- The fixed base of a 147.5 mm outrunner motor; it carries the shaft's bearings and the stator.
- Datum: mounting face, z = 0, on the motor's axis.
- Below: a plate with a 28 mm centre hole and four M5 screws coming up on a 60 mm circle.
- Bearings: two of 15 x 32 x 9 mm, 18 mm apart, put in from the mounting face with one 18 mm spacer between their outer rings and one between their inner rings. A 19 mm shaft shoulder passes above them.
- Stator: bore 42.1 mm, seated at z = 12, with a 3 mm locating pin at 30 mm radius. Its windings reach down to z = 7.5, and its leads leave at one side.
- A magnet ring with a 141 mm bore spins from z = 8 up. Above that shoulder the shaft widens to 37 mm at z = 46.
- Thrust 360 N, away from the mounting face on half the motors and toward it on the others, which hang upside down; torque 19 N m at peak.
- Cooling air has to pass through.
- 80 a year.

Both bearings have to share one axis, so I turn the base from 6061 and bore their 31.98 mm seat in a single pass, 36 mm deep. A 2 mm lip with a 28 mm opening closes the top. Thrust away from the mounting face ends there: 360 N over π x 32 x 2 = 201 mm² is under 2 MPa. Thrust the other way presses the outer rings on the plate, whose 28 mm hole is smaller than they are.

A 42 mm hub, with 5 mm of wall round the bearings, takes the stator's bore. The stator is bonded there. The pin alone would see 19 / 0.03 = 630 N, or 90 MPa in shear, so it backs up the bond. Under the stator the base is 72 mm across and 12 mm thick, enough for the M5 threads.

Farther out only a 3 mm flange remains, 134 mm across, so it stays 5 mm below the spinning ring. Ten 24 mm holes let the air through, and one is opened to the rim for the leads.

The model, in FreeCAD:

```python
"""Motor base."""

import math
import FreeCAD as App
import Part
from FreeCAD import Vector

PRESS = 0.02
MOTOR_PCD = 60
BEARING = (15, 32, 9)
BEARING_SPAN = 18
HOUSING = BEARING[1] - PRESS
BEARING_TOP = 2 * BEARING[2] + BEARING_SPAN
BASE_D, BASE_FLANGE, BASE_SEAT_D, BASE_SEAT, BASE_HUB_D, BASE_LIP_D, BASE_H = 134, 3, 72, 12, 42, 28, 38
BASE_VENT_D, BASE_VENT_R, BASE_VENTS = 24, 51, 10
DOWEL = (3, 10)


def bolt_circle(d, count=4, start=45):
    return [(d / 2 * math.cos(a), d / 2 * math.sin(a)) for a in (math.radians(start + 360 * k / count) for k in range(count))]


def turned(profile):
    """A body of revolution about Z from (diameter, z) points."""
    points = [Vector(d / 2, 0, z) for d, z in profile]
    face = Part.Face(Part.makePolygon(points + points[:1]))
    return face.revolve(Vector(0, 0, 0), Vector(0, 0, 1), 360)


BASE_OUTSIDE = [(BASE_HUB_D - 1, BASE_H), (BASE_HUB_D, BASE_H - 0.5), (BASE_HUB_D, BASE_SEAT), (BASE_SEAT_D, BASE_SEAT), (BASE_SEAT_D, BASE_FLANGE), (BASE_D, BASE_FLANGE), (BASE_D, 0)]
BASE_INSIDE = [(HOUSING + 1, 0), (HOUSING, 0.5), (HOUSING, BEARING_TOP), (BASE_LIP_D, BEARING_TOP), (BASE_LIP_D, BASE_H)]
DOWEL_AT = (-MOTOR_PCD / 2, 0)

base = turned(BASE_OUTSIDE + BASE_INSIDE)

# the first vent is open to the rim
vents = bolt_circle(2 * BASE_VENT_R, BASE_VENTS, 0)[1:]
cuts = [Part.makeCylinder(BASE_VENT_D / 2, BASE_SEAT, Vector(x, y, 0)) for x, y in vents]

# way out for the leads
r = BASE_VENT_D / 2
a = Vector(BASE_VENT_R, r, 0)
b = Vector(BASE_VENT_R, -r, 0)
c = Vector(BASE_VENT_R + BASE_D / 2, -r, 0)
d = Vector(BASE_VENT_R + BASE_D / 2, r, 0)
leads = Part.Wire([
    Part.Arc(a, Vector(BASE_VENT_R - r, 0, 0), b).toShape(),
    Part.LineSegment(b, c).toShape(),
    Part.LineSegment(c, d).toShape(),
    Part.LineSegment(d, a).toShape(),
])
cuts.append(Part.Face(leads).extrude(Vector(0, 0, BASE_SEAT)))

cuts += [Part.makeCylinder(5 / 2, BASE_SEAT, Vector(x, y, 0)) for x, y in bolt_circle(MOTOR_PCD)]
cuts.append(Part.makeCylinder((DOWEL[0] - PRESS) / 2, BASE_SEAT, Vector(*DOWEL_AT, 0)))

result = base.cut(cuts)
Part.show(result)
```
